- Shows the maker's name on the front of a vacuum gauge, and has to stay on and legible for the gauge's life.
- It lies in a recess in the round metal casing. The recess floor is 76.8 mm in diameter, 17.3 mm high and 90° wide, and lies 0.55 mm below the ribs above and below it.
- Fitters grip the casing there, so nothing may stand above the ribs or offer an edge to a fingernail.
- The gauge works indoors at 15 to 40 °C. The casing is slightly warmer than the room.
- No load but handling.
- 4,000 a year.

Hands rub over this spot, so the label must lie below the ribs and bend to the casing without springing off. Polyester film with adhesive does both. It is cut flat with a steel-rule die.

- **Thickness:** 0.25 mm, which leaves its face 0.3 mm below the ribs. Bent to the recess it stretches by only 0.125 / 38.5 = 0.3%, so it doesn't crease.
- **Height:** 17 mm, with 0.15 mm free above and below. The recess itself guides the label straight.
- **Length:** 88° of the curve, or 59 mm. About 0.7 mm stays free at each end, enough to lay it by hand without an end riding up the recess's edge.
- **Corners:** rounded to 1.5 mm, since a sharp corner is where a label starts to peel.

The part in build123d (millimetres):

```python
"""Name label."""

from build123d import *

HOUSING_R = 39
FIELD_DEPTH = 0.6
FILM = 0.25
LABEL_H = 17
LABEL_ANGLE = 88
LABEL_CORNER = 1.5
radius = HOUSING_R - FIELD_DEPTH
thickness = FILM
height = LABEL_H
angle = LABEL_ANGLE
corner = LABEL_CORNER

with BuildPart() as sheet:
    with BuildSketch(Plane.XZ.rotated((0, 0, -angle / 2))):
        with Locations((radius + thickness / 2, 0)):
            Rectangle(thickness, height)
    revolve(axis=Axis.Z, revolution_arc=angle)
    if corner:
        fillet(sheet.edges().sort_by(SortBy.LENGTH)[:4], corner)

result = sheet.part
```
